Where a pump rod leaves a block of hot glue, this piece keeps its lip seal in place and guides the rod. The rod is hardened and ground to 13.94 mm and moves at up to 60 mm/s, at 180 °C. Taking the block's top face as datum, an M26 × 1 thread runs 8.5 mm down; from 10 mm down the hole is reamed to 22 mm. The seal, 14 × 22 × 6, has its upper face 13 mm down and must be held there against 100 bar. A collar on the rod comes down to 9 mm above the face, and four spacers leave a circle 55 mm across for a spanner. Make 200 a year.

Pressure on the seal's ring, 227 mm² × 10 MPa, pushes up with 2.3 kN. Five millimetres of M26 × 1 carry that at about 11 MPa of shear, so a short screwed gland is enough.

A thread alone would not centre the rod. The lower 6 mm is therefore a plain pilot, 21.96 mm across, whose end enters the same reamed bore as the seal. Rod, guide and seal then share one axis.

Phosphor bronze runs against hardened steel and stands the heat. The 14 mm bore is reamed through the full 18 mm, with 0.06 mm of play on the rod.

I turn it from hexagon bar, so the 30 mm spanner head needs no milling. The head is 5 mm high and seats on the block, which sets the pilot's face exactly 13 mm down. That leaves 4 mm under the collar.

The model, in build123d:

```python
"""Rod gland. z = 0 is the pilot's lower face, 13 mm below the block's top face; z points up, out of the block."""

import math
from typing import NamedTuple
from build123d import *

X, Y, Z = Vector(1, 0, 0), Vector(0, 1, 0), Vector(0, 0, 1)
SIDES = (-1, 1)


class Bore(NamedTuple):
    """A hole from the face at `at`. Its depth is that of the full diameter."""
    at: tuple
    way: Vector
    d: float
    depth: float
    flat: bool = False  # flat floor in place of the drill's point
    fit: bool = False  # H7, reamed or bored
    mouth: float = 0  # diameter of the countersink or lead-in
    thread: tuple = ()  # major diameter, pitch, depth; as deep as the hole if it runs through
    cone: float = 45  # angle of the mouth to the axis


class Step(NamedTuple):
    """One diameter of a turned piece, up to the height `to`."""
    d: float
    to: float
    pitch: float = 0
    sides: int = 0  # 6 or 4: d is across the flats
    lead: float = 0.5  # chamfer, if it is the first or the last step
    ramp: float = 0  # diameter at the upper end, from which a seal rides up


RAMP_CONE = 15


def reamed(at, way, d, depth, lead=0.3):
    return Bore(at, way, d, depth, True, True, d + 2 * lead if lead else 0)


PUMP_ROD_D = 14
LIP_D = 22
GLAND_IN = 13
GLAND = [Step(LIP_D - 0.04, 6, lead=0.3), Step(26, GLAND_IN - 2, 1), Step(24.5, GLAND_IN), Step(30, GLAND_IN + 5, sides=6)]
GLAND_HOLES = [reamed((0, 0, 0), Z, PUMP_ROD_D, GLAND[-1].to + 1)]


def aim(at, way, x=None):
    """A place at `at` whose z points along `way`."""
    return Location(Plane(origin=at, z_dir=way, x_dir=x or (Y if abs(way.X) > 0.9 else X)))


def outline(plane, points):
    with BuildSketch(plane) as sketch:
        with BuildLine():
            Polyline(*points, close=True)
        make_face()
    return sketch.sketch


def block(x0, x1, y0, y1, z0, z1, mode=Mode.ADD):
    with Locations(((x0 + x1) / 2, (y0 + y1) / 2, (z0 + z1) / 2)):
        Box(abs(x1 - x0), abs(y1 - y0), abs(z1 - z0), mode=mode)


def hexagon(across, z0, z1, at=Location(), sides=6):
    with BuildSketch(Plane(at).offset(z0)) as sketch:
        RegularPolygon(across / 2, sides, major_radius=False, rotation=45 * (sides == 4))
    extrude(sketch.sketch, z1 - z0)


def spanner_flats(across, z0, z1):
    for s in SIDES:
        block(s * across / 2, s * across, -across, across, z0, z1, Mode.SUBTRACT)


def spin(points, at=Location(), mode=Mode.ADD):
    """Revolves (radius, height) points about the z axis of `at`."""
    plane = Plane(at)
    revolve(outline(Plane(at * Location(Plane.XZ)), points), Axis(plane.origin, plane.z_dir), mode=mode)


def drill(holes):
    for h in holes:
        r, wall = h.d / 2, []
        top = h.thread[0] / 2 if h.thread else r
        wall += [(h.mouth / 2, 0), (top, (h.mouth / 2 - top) / math.tan(math.radians(h.cone)))] if h.mouth else [(top, 0)]
        wall += [(top, h.thread[2]), (r, h.thread[2])] if h.thread else []
        tip = 0 if h.flat else r / math.tan(math.radians(59))
        floor = [(0, h.depth)] if h.thread and h.thread[2] == h.depth else [(r, h.depth), (0, h.depth + tip)]
        shape = dict.fromkeys((round(u, 6), round(v, 6)) for u, v in [(0, 0), *wall, *floor])
        spin([*shape], aim(h.at, h.way) * Rot(0, 0, 30), Mode.SUBTRACT)


def ramp_length(s):
    return (s.d - s.ramp) / 2 / math.tan(math.radians(RAMP_CONE))


def turn(steps):
    """A stepped round along z from 0, chamfered at both ends, except where a hexagon forms the end."""
    points, z = [(0, 0)], 0
    for k, s in enumerate(steps):
        r = s.d / 2 - bool(s.sides)
        points += [(r - s.lead, z), (r, z + s.lead)] if k == 0 else [(r, z)]
        points += [(r, s.to - s.lead), (r - s.lead, s.to)] if k == len(steps) - 1 else [(r, s.to)]
        if s.ramp:
            points[-1:] = [(r, s.to - ramp_length(s)), (s.ramp / 2, s.to)]
        z = s.to
    spin([*dict.fromkeys(points), (0, z)])
    for below, s in zip([0, *(s.to for s in steps)], steps):
        if s.sides:
            hexagon(s.d, below, s.to, sides=s.sides)


steps = GLAND
holes = GLAND_HOLES
flats = ()

with BuildPart() as part:
    turn(steps)
    if flats:
        spanner_flats(*flats)
    drill(holes)

result = part.part
```
